The rear wall of a robot's cast-iron base carries a flat steel connector panel, 402 by 180 mm with 6 mm corners. The wall behind it is left as cast. Its opening is 356 by 128 mm, centred, with 12 mm corners. Twelve M6 screws hold the panel: five along the top and five along the bottom at 95 mm pitch, the rows 156 mm apart, and one halfway up each side, 380 mm apart. The panel is to stand 2 mm off the wall once it is screwed down. The joint must keep sawdust out and come apart for cable repairs. We make 400 robots a year.

A cast wall is uneven, so the seal has to follow it. Hard, thin rubber would bridge the hollows. Closed-cell foam, 3 mm thick, is squeezed to 2 mm and has a whole millimetre to give up where the wall stands high or low.

It is laser-cut from sheet in one piece, so there are no joints at the corners. The outline is the panel's own and the window is the wall's opening, which leaves a band 23 mm wide at the sides and 26 at top and bottom. The screws pass through 6.6 mm holes in that band, with foam on both sides of each, and they also hold the gasket in place. The fitter must stop tightening at 2 mm, because nothing hard limits the squeeze.

The model, in CadQuery:

```python
"""Panel gasket."""

import cadquery as cq

FOAM = 3
CLEARANCE = {3: 3.4, 4: 4.5, 5: 5.5, 6: 6.6, 8: 9, 10: 11, 12: 13.5, 16: 17.5, 20: 22, 24: 26}


def grid(us, vs):
    return [(u, v) for u in us for v in vs]


BOX_REAR = -627


def oblong(u0, u1, v0, v1, r):
    return (
        cq.Workplane("YZ", origin=(BOX_REAR, 0, 0))
        .center((u0 + u1) / 2, (v0 + v1) / 2)
        .rect(u1 - u0, v1 - v0)
        .extrude(FOAM)
        .edges("|X")
        .fillet(r)
    )


PANEL_BOLTS = grid((-190, -95, 0, 95, 190), (32, 188)) + grid((-190, 190), (110,))
PANEL, PANEL_OPENING = oblong(-201, 201, 20, 200, 6), oblong(-178, 178, 46, 174, 12)

holes = (
    cq.Workplane("YZ", origin=(BOX_REAR, 0, 0))
    .pushPoints(PANEL_BOLTS)
    .circle(CLEARANCE[6] / 2)
    .extrude(FOAM)
)

result = PANEL.cut(PANEL_OPENING).cut(holes)
```
